Machine hood, end piece: it ties a gas spring to the hood's thin skin and takes the stop when the hood shuts. 800 a year.

Datum: the hinge axis; y to the rear, z up, hood shut.

- Skin: 1.5 mm steel, permanently joined. Its inner face runs level at z = 2.5 from y = −7 forward, turns down through a 78.5 mm radius, and drops at y = −310.5 to z = −314.
- Gas spring: 250 N. Its eye turns on a shoulder screw, 8 mm diameter and 17 mm long, with an M5 thread 5 mm long, at y = −48, z = −10. It stands on the inner side.
- Stop: a rubber pad 10 mm across, with its top at z = −9, centred at y = −225.
- The hood opens by hand many times a shift.

The gas spring pushes on a pin that stands out sideways, and a 1.5 mm skin would give the M5 thread less than two turns. I cut the cheek from 5 mm S235, which takes the whole 5 mm thread, and tap it directly. It is flat, so laser cutting gives the complete outline.

The outer edge follows the skin's inner face, including the 78.5 mm radius, so the cheek can be welded along the hood's section and spread the 250 N into it. The eye's middle sits 11 mm from the cheek's mid-plane, which twists it by 250 × 11 = 2,750 N mm. That long weld holds it upright.

Elsewhere the cheek is a band 11.5 mm wide. Its lower edge lies at z = −9, where it meets the rubber pad on a straight stretch. Round the pin it widens into a lug that reaches 11 mm below the hole's centre, with rounded corners.

CAD program (build123d, mm):

```python
"""Hood cheek."""

from functools import cache
from build123d import *

def both(half, middle=0):
    return (middle - half, middle + half)


SKIN = 1.5
THICK_PLATE = 5
HOOD_TOP = 4
HOOD_FRONT = -312
HOOD_BACK = -7
HOOD_END = -314
HOOD_R = 80
CHEEK_DEPTH = 13
STRUT_TOP = (-48, -10)
CUT = Mode.SUBTRACT
AXES = {"x": Vector(1, 0, 0), "y": Vector(0, 1, 0), "z": Vector(0, 0, 1)}
CENTRE = [(0, 0)]


def across(axis, level):
    return {"x": Plane.YZ.offset(level), "y": Plane.XZ.offset(-level), "z": Plane.XY.offset(level)}[axis]


def push(sketch, axis, span, mode):
    extrude(sketch.sketch, span[1] - span[0], dir=AXES[axis], mode=mode)


def outline(plane, corners):
    """A sketch through corners (u, v) or (u, v, radius)."""
    with BuildSketch(plane) as sketch:
        Polygon(*[corner[:2] for corner in corners], align=None)
        for u, v, radius in sorted((c for c in corners if len(c) > 2), key=lambda c: c[2]):
            fillet(sketch.vertices().sort_by_distance((u, v, 0))[0], radius)
    return sketch


def prism(axis, span, corners, mode=Mode.ADD):
    push(outline(across(axis, span[0]), corners), axis, span, mode)


def rods(axis, span, d, points=CENTRE, mode=Mode.ADD):
    with BuildSketch(across(axis, span[0])) as sketch:
        with Locations(*points):
            Circle(d / 2)
    push(sketch, axis, span, mode)


def holes(axis, span, d, points=CENTRE):
    rods(axis, span, d, points, CUT)


def hood_line(inset):
    """The hood's section, inset from its outside, from the hinge to the lower edge."""
    return [(HOOD_BACK, HOOD_TOP - inset), (HOOD_FRONT + inset, HOOD_TOP - inset, HOOD_R - inset), (HOOD_FRONT + inset, HOOD_END)]


@cache
def make_hood_cheek():
    (y, z), edge = STRUT_TOP, HOOD_TOP - CHEEK_DEPTH
    lug = [(y - 26, edge, 8), (y - 9, z - 11, 9), (y + 9, z - 11, 9), (y + 26, edge, 8), (HOOD_BACK, edge)]
    with BuildPart() as cheek:
        prism("x", both(THICK_PLATE / 2), hood_line(SKIN) + hood_line(CHEEK_DEPTH)[:0:-1] + lug)
        holes("x", both(THICK_PLATE / 2), 5, [STRUT_TOP])
    return cheek.part


result = make_hood_cheek()
```
